At each foot of a drone's landing gear, three tubes meet in one joint that takes 193 N when the machine lands on one skid. From the crossing of the leg's and skid's axes, the 19.05 mm skid runs level through it with M3 bolts, square to the leg, 17 mm to each side; the 25.4 mm leg, leaning 20° inboard from upright, starts 14 mm up its axis with an M4 bolt, parallel to the skid, at 34 mm; and a level 12.7 mm rail, square to the skid, points inboard from 63 mm up the leg, starting 18 mm from the leg's axis with an upright M3 bolt at 35 mm. A rubber foot sits on the skid from 23 mm onward, mud and chemicals reach everything, and the need is 800 a year.

Three tubes at odd angles would take several set-ups to machine. At 800 a year a mould pays, and glass-filled nylon is stiff and doesn't corrode.

The mould opens along the skid. Each half forms half of the skid's bore, which widens by 0.7° from the middle to either end. The barrel is 44 mm long and so stays clear of the foot. A slide forms the leg's socket, tapered by 0.5° inside a 31 mm sleeve that reaches 92 mm up.

The rail would need a second slide. Instead its socket is three half rings, open to alternate sides, which leave the mould with the main halves and still surround the tube.

The space under the leg's end is cored out to keep the walls even. Bolt holes are drilled in a jig afterwards. Impact strength is to be tested.

The part in FreeCAD (millimetres):

```python
"""Foot tee."""

import math
import FreeCAD as App
import Part
from FreeCAD import Vector

ARM_Z = 427  # arms' axis above the floor
GLUE = 0.1  # play of a tube in its socket, at the tightest place
CROSS_HOLE = 4.1
LEG_LEAN = 20
LEG_D = 25.4
FOOT_R = 22
SKID_Z = FOOT_R - ARM_Z
SKID_D = 19.05
LEG_FLOOR = 14
LEG_BOLT = 20
LEG_SLEEVE_D = 31
TEE_H, TEE_HALF, TEE_WALL = 92, 22, 2.8
RAIL_Z = -346
RAIL_D = 12.7
RAIL_SEAT = 18
RAIL_MOUTH = 44
RAIL_UP = (RAIL_Z - SKID_Z) / math.cos(math.radians(LEG_LEAN))
TEE_SCREW, SKID_SCREW, TEE_BOLT_HOLE = 35, 17, 3.2
ALONG_Y = App.Placement(Vector(0, 0, 0), App.Rotation(Vector(1, 0, 0), -90))
BOTH = (1, -1)


def sin(angle):
    return math.sin(math.radians(angle))


def cos(angle):
    return math.cos(math.radians(angle))


def turn(points, place=App.Placement()):
    """A half section (radius, height), revolved about its placement's z axis."""
    corners = [place.multVec(Vector(r, 0, h)) for r, h in points]
    face = Part.Face(Part.makePolygon(corners + corners[:1]))
    return face.revolve(place.Base, place.Rotation.multVec(Vector(0, 0, 1)), 360)


def solid(profile):
    """A turned profile, closed on the axis."""
    return [(0, profile[0][1]), *profile, (0, profile[-1][1])]


def rod(d, start, end):
    """A round boss or a drilled hole between two points."""
    way = Vector(end) - Vector(start)
    return Part.makeCylinder(d / 2, way.Length, Vector(start), way)


RAIL_AXIS = App.Placement(
    Vector(0, 0, RAIL_UP),
    App.Rotation(Vector(0, 1, 0), Vector(-sin(LEG_LEAN), 0, -cos(LEG_LEAN)), Vector(-cos(LEG_LEAN), 0, sin(LEG_LEAN))))
TEE_LEG_BORE = [((LEG_D + GLUE) / 2, LEG_FLOOR), ((LEG_D + GLUE) / 2 + (TEE_H - LEG_FLOOR) * sin(0.5), TEE_H)]
TEE_RAIL_STEPS = (RAIL_SEAT, 27, 36, RAIL_MOUTH)
TEE_SKID_R, TEE_RAIL_R = SKID_D / 2 + TEE_WALL, RAIL_D / 2 + TEE_WALL


def tee_rail_cores():
    """The rail's socket is three half rings, each open to the other side, so that it leaves the mould"""
    r, cores = (RAIL_D + GLUE) / 2, []
    for s, start, end in zip((1, -1, 1), TEE_RAIL_STEPS, TEE_RAIL_STEPS[1:]):
        low, low_out, high_out, high, back = [
            RAIL_AXIS.multVec(Vector(u, v, start))
            for u, v in ((0, -r), (s * 10, -r - 0.2), (s * 10, r + 0.2), (0, r), (-s * r, 0))]
        half_ring = Part.Arc(high, back, low).toShape()
        opening = Part.makePolygon([low, low_out, high_out, high])
        face = Part.Face(Part.Wire([half_ring, *opening.Edges]))
        cores.append(face.extrude(RAIL_AXIS.Rotation.multVec(Vector(0, 0, end - start))))
    return cores


def foot_tee_moulding():
    """The tee before it is drilled: z runs up the leg and y along the skid."""
    bore, flare, cores = (SKID_D + GLUE) / 2, TEE_HALF * sin(0.7), tee_rail_cores()
    # under the leg's end
    hollow = turn(solid([(9.3, 3), (LEG_D / 2 - 0.8, LEG_FLOOR)]))
    hollow = hollow.cut(rod(2 * TEE_SKID_R, (0, TEE_HALF, 0), (0, -TEE_HALF, 0)))

    leg = turn(solid([(TEE_SKID_R - 1, 0), (LEG_SLEEVE_D / 2, LEG_FLOOR), (LEG_SLEEVE_D / 2, TEE_H - 0.8), (LEG_SLEEVE_D / 2 - 0.8, TEE_H)]))
    skid = turn(solid([(TEE_SKID_R, -TEE_HALF), (TEE_SKID_R + flare, 0), (TEE_SKID_R, TEE_HALF)]), ALONG_Y)
    rail = turn(solid([(TEE_RAIL_R, 0), (TEE_RAIL_R, RAIL_MOUTH)]), RAIL_AXIS)
    tee = leg.fuse(skid).fuse(rail).removeSplitter()
    tee = tee.cut(turn(solid(TEE_LEG_BORE)))
    for core in [hollow, *cores]:
        tee = tee.cut(core)
    return tee.cut(turn(solid([(bore + flare, -TEE_HALF), (bore, 0), (bore + flare, TEE_HALF)]), ALONG_Y))


TEE_HOLES = [  # diameter, from, to
    (CROSS_HOLE, (0, -LEG_SLEEVE_D / 2 - 2, LEG_FLOOR + LEG_BOLT), (0, LEG_SLEEVE_D / 2 + 2, LEG_FLOOR + LEG_BOLT)),
    (TEE_BOLT_HOLE, *[RAIL_AXIS.multVec(Vector(0, y, TEE_SCREW)) for y in (TEE_RAIL_R + 2, -TEE_RAIL_R - 2)]),
    *[(TEE_BOLT_HOLE, (TEE_SKID_R + 0.2, s * SKID_SCREW, 0), (-TEE_SKID_R - 2, s * SKID_SCREW, 0)) for s in BOTH]]

tee = foot_tee_moulding()
for hole in TEE_HOLES:
    tee = tee.cut(rod(*hole))

result = tee.removeSplitter()
Part.show(result)
```
